The piece turns with a robot joint's gear and couples it to the next link. z = 0 is the coupling face.

- Link: a 112 mm recess, and twelve M6 hexagon bolts on a 130 circle, already in place and loose. Washers 11 mm, heads 11.5 over corners, 5.6 high together. They are reached only by an open spanner from outside. A slanted M3 x 10 screw locks the angle: from its seat in the link, at radius 73 and z = -2.5, it rises inward at 45°, 9° clockwise of a bolt as seen from the gear.
- Gear: face at z = 17, with an 83 mm recess and twelve M5 threads on a 98 circle, for 20 mm screws.
- Oil seal running on 110 mm; the housing begins at z = 11.5.
- Motor shaft's bearing: 37 mm outside, z = 11 to 18, pushed by a spring washer 1.2 mm high.
- A 14.94 mm cable tube is bonded through the middle.

Torque reaches 404 N m at up to 120°/s. Outside diameter no more than 150. 3,000 a year.

Gear, bearing and seal need one axis, so the piece is turned, and the keyholes are milled afterwards.

The rim is 149 mm across and 5 thick. Heads pass 12 mm openings, and a 10° twist brings 6.6 mm slots under the washers. Tightened to 8 N m, a bolt presses with 6.7 kN on some 44 mm² beside its slot, about 150 MPa; 7075-T6 takes that with the most room. Between rim and housing, 6.5 mm stays open for head and spanner.

The 110 mm hub is the seal's track. Bare aluminium has some 150 HB, where a lip wants about 30 HRC (285 HB, or 300 HV) even at this 0.12 m/s; it would wear a groove and leak. The track is therefore hard-anodised, 40 µm thick and some 400 HV hard, and then polished to Ra 0.4. The coat adds some 0.04 mm to the diameter, so the hub is turned to 109.96 mm first. All else is masked: the coat would narrow the M3 thread by some 0.08 mm and could jam its screw. An 82.98 mm boss, 1 mm high, centres the gear, and a 111.85 mm spigot the link. Twelve M5 at 9 N m clamp with 9 kN each, and hold 12 × 9 × 0.15 × 49 = 790 N m by friction. Their heads are sunk 0.5 mm below the spigot's end.

The bearing's bore is 8.2 mm deep: 7 for the bearing, 1.2 for the spring.

The model, in CadQuery:

```python
"""Large output flange, drawn in its joint's frame: the coupling face is at z = -89.3, and the gear lies above it."""

import math
import cadquery as cq

CLEAR = {5: 5.5, 6: 6.6}
SOCKET_HEAD = {5: 8.5, 6: 10}
FLATS = {6: 10}
CENTRING = 0.02  # the spigots that line up gear, output flange and end shield: H6 on h6, finish-turned
MILLED_PLAY = 0.15
SEAT = 0.01  # step of the bearing fits, over or under size
LEAD = 0.4  # lead-in chamfer
PILOT = 1.5  # spigot that centres a flange in a port
KEY_TURN = 10  # twist that locks a seam's keyholes

# the slanted screw that clocks a seam and locks its twist
ALIGN_SCREW = 3
ALIGN_SLANT = 45
ALIGN_BEHIND = 2.5
ALIGN_INSET = 1.5
ALIGN_SPOT = 3.5

BEARING_W = 7
PRELOAD_H = 1.2
TUBE_END = 15
BEARING_D = 37

d, out, rim, hub, pilot = 150, 89.3, 5, 17, 112
seam_screw, seam_n, seam_pcd = 6, 12, 130
gear_teeth, gear_spline, gear_screw, gear_n, gear_out_pcd = 81, 110, 5, 12, 98

port_r = d / 2 - 0.5
z_gear = -out + hub
z_front_bearing = z_gear + 1 - BEARING_W


def corners(outline):
    """An outline of (diameter, z) or (diameter, z, chamfer) as points (radius, z)."""
    points, found = [cq.Vector(row[0] / 2, row[1]) for row in outline], []
    for k, row in enumerate(outline):
        here, sides = points[k], (points[k - 1], points[(k + 1) % len(points)])
        found += [here + (side - here).normalized() * row[2] for side in sides] if len(row) > 2 else [here]
    return [(p.x, p.y) for p in found]


def counterbore(d):
    return math.ceil(SOCKET_HEAD[d] + 0.5)


def along_slant(deep):
    return deep / math.cos(math.radians(ALIGN_SLANT))


def align_thread():
    """Drill and tap start on a spot face."""
    slant = math.radians(ALIGN_SLANT)
    # From the screw's seat to where its thread has passed a keyhole flange's rim.
    depth = along_slant(ALIGN_BEHIND + rim) + 2.3
    spot_deep = round(along_slant(ALIGN_BEHIND) + ALIGN_SPOT / 2 * math.tan(slant) + 0.1, 1)
    seat = cq.Plane(
        origin=(port_r - ALIGN_INSET, 0, -out - ALIGN_BEHIND),
        xDir=(0, 1, 0),
        normal=(-math.sin(slant), 0, math.cos(slant)),
    )
    hole = cq.Workplane(seat).circle(ALIGN_SCREW / 2).extrude(depth)
    spot = cq.Workplane(seat).circle(ALIGN_SPOT / 2).extrude(spot_deep)
    # It stands between two keyholes.
    return hole.union(spot).rotate((0, 0, 0), (0, 0, 1), 186 + 360 / seam_n)


def keyhole():
    """The bolts' heads pass the wide ends; a twist brings them onto the narrow ones."""
    def at(radius, angle):
        return radius * math.cos(math.radians(angle)), radius * math.sin(math.radians(angle))

    middle, half = seam_pcd / 2, CLEAR[seam_screw] / 2
    keyhole_d = math.ceil(FLATS[seam_screw] / math.cos(math.pi / 6) + 0.3)
    slot = (
        cq.Workplane("XY", origin=(0, 0, -out))
        .moveTo(middle + half, 0)
        .threePointArc(at(middle + half, KEY_TURN / 2), at(middle + half, KEY_TURN))
        .lineTo(*at(middle - half, KEY_TURN))
        .threePointArc(at(middle - half, KEY_TURN / 2), (middle - half, 0))
        .threePointArc((middle, -half), (middle + half, 0))
        .close()
        .extrude(rim)
    )
    wide_end = (
        cq.Workplane("XY", origin=(0, 0, -out))
        .moveTo(*at(middle, KEY_TURN))
        .circle(keyhole_d / 2)
        .extrude(rim)
    )
    return slot.union(wide_end)


# The hub is the oil seal's track: hard-anodised 40 µm thick and polished to Ra 0.4, with all else masked.
seat = z_front_bearing - PRELOAD_H
centre = gear_teeth + 2 - CENTRING
output_flange_outline = [
    (TUBE_END, -out - PILOT),
    (pilot - MILLED_PLAY, -out - PILOT, LEAD),
    (pilot - MILLED_PLAY, -out),
    (2 * port_r, -out, LEAD),
    (2 * port_r, -out + rim),
    (gear_spline, -out + rim),
    (gear_spline, z_gear, LEAD),
    (centre, z_gear),
    (centre, z_gear + 1, 0.3),
    (BEARING_D + 2 * SEAT, z_gear + 1, LEAD),
    (BEARING_D + 2 * SEAT, seat),
    (TUBE_END, seat, 0.3),
]

flange = (
    cq.Workplane("XZ")
    .polyline(corners(output_flange_outline))
    .close()
    .revolve(360, (0, 0, 0), (0, 1, 0))
)

key = keyhole()
for k in range(seam_n):
    flange = flange.cut(key.rotate((0, 0, 0), (0, 0, 1), (k + 0.5) * 360 / seam_n))

flange = flange.cut(align_thread())

flange = (
    flange.copyWorkplane(cq.Workplane("YX", origin=(0, 0, -out - PILOT)))
    .polarArray(gear_out_pcd / 2, 180 / gear_n, 360, gear_n)
    .cboreHole(CLEAR[gear_screw], counterbore(gear_screw), gear_screw + 0.5)
)

result = flange
```
